- Carries the roller that holds up the top run of a rubber track on a firefighting robot. The axle stands still; the roller turns.
- Datum: the outer face of the hull's side, an 8 mm S235 plate with a 16.3 mm hole for the axle. It is fixed there for good.
- Two 6204 bearings (20 mm bore) sit 50 to 64 and 166 to 180 mm out. Only their inner rings, up to 28.6 mm across, may be touched.
- A loose spacer keeps the inner rings apart. A 7 mm cap with an M10 x 25 bolt clamps the stack from the outer end.
- The track presses with up to 2.8 kN, 115 mm out.
- Mud and water.
- 300 a year.

The axle is welded into the hull, so I take S355, which welds without preheating, and turn it from bar.

A 16 mm seat, 13 mm long, passes the plate and stands 5 mm proud inside for a weld. Outside, a 32 mm collar gives the main weld its ring. There the bending is 2.8 kN × 115 mm = 322 N m, or 100 MPa.

The last 4 mm before the bearing step down to 28 mm, so the shoulder meets the inner ring alone. The journal is 19.98 mm, for a sliding fit. Its root is the weakest section: half the load at each bearing gives 182 N m, or about 230 MPa, against a yield of 345 for bar of this size.

The tip stops 0.4 mm short of the outer bearing's face, so the cap clamps the rings and not the axle. An M10 thread, 21 mm deep, takes the bolt.

CAD program (FreeCAD, mm):

```python
"""Roller axle."""

import FreeCAD as App
import Part
from FreeCAD import Vector

HULL_Y = 220  # outer face of a side plate
SIDE_T = 8
WHEEL_Y = 262
WHEEL_W = 146
BEARING_DEEP = 8  # from a wheel's face to its bearing
WHEEL_BEARING = (20, 47, 14)  # 6204
AXLE_TIP = WHEEL_Y + WHEEL_W - BEARING_DEEP
WELD_SEAT_D = 16
PITCH = {3: 0.5, 4: 0.7, 5: 0.8, 6: 1, 8: 1.25, 10: 1.5, 12: 1.75, 20: 2.5, 24: 3}


def section(outside, start=0, edge=0.5):
    """Half section of a round piece about Z. Steps run up from start as (diameter, length); square outer corners are chamfered by edge."""
    z, ring = start, []
    for d, length in outside:
        ring += [Vector(d / 2, 0, z), Vector(d / 2, 0, z + length)]
        z += length
    ring += [Vector(0, 0, z), Vector(0, 0, start)]
    points = []
    for a, b, c in zip(ring[-1:] + ring, ring, ring[1:] + ring[:1]):
        u, v = b - a, c - b
        longest = min(u.Length, v.Length)
        u.normalize()
        v.normalize()
        turn = u.x * v.z - u.z * v.x
        if turn > 0.95 and b.x > 0 and longest > 2.2 * edge:
            points += [b - u * edge, b + v * edge]
        else:
            points.append(b)
    return Part.Face(Part.makePolygon(points + points[:1]))


def tapped(d, depth):
    """A blind tapped hole, down from the origin: the thread, then the drill's run-out and point."""
    pitch = PITCH[d]
    core = round(d - pitch, 1)
    end = -depth - 3 * pitch
    thread = Part.makeCylinder(d / 2, depth, Vector(0, 0, -depth))
    run_out = Part.makeCylinder(core / 2, 3 * pitch, Vector(0, 0, end))
    point = Part.makeCone(0, core / 2, 0.3 * core, Vector(0, 0, end - 0.3 * core))
    return thread.multiFuse([run_out, point])


seat = (WELD_SEAT_D, SIDE_T + 5)
root = HULL_Y

collar = WHEEL_Y + BEARING_DEEP - root
tip = AXLE_TIP - root - 0.4
profile = section([seat, (32, collar - 4), (28, 4), (WHEEL_BEARING[0] - 0.02, tip - collar)], start=-seat[1])
stub = profile.revolve(Vector(0, 0, 0), Vector(0, 0, 1), 360)
stub = stub.cut(tapped(10, 21).translated(Vector(0, 0, tip))).removeSplitter()

result = stub
Part.show(result)
```
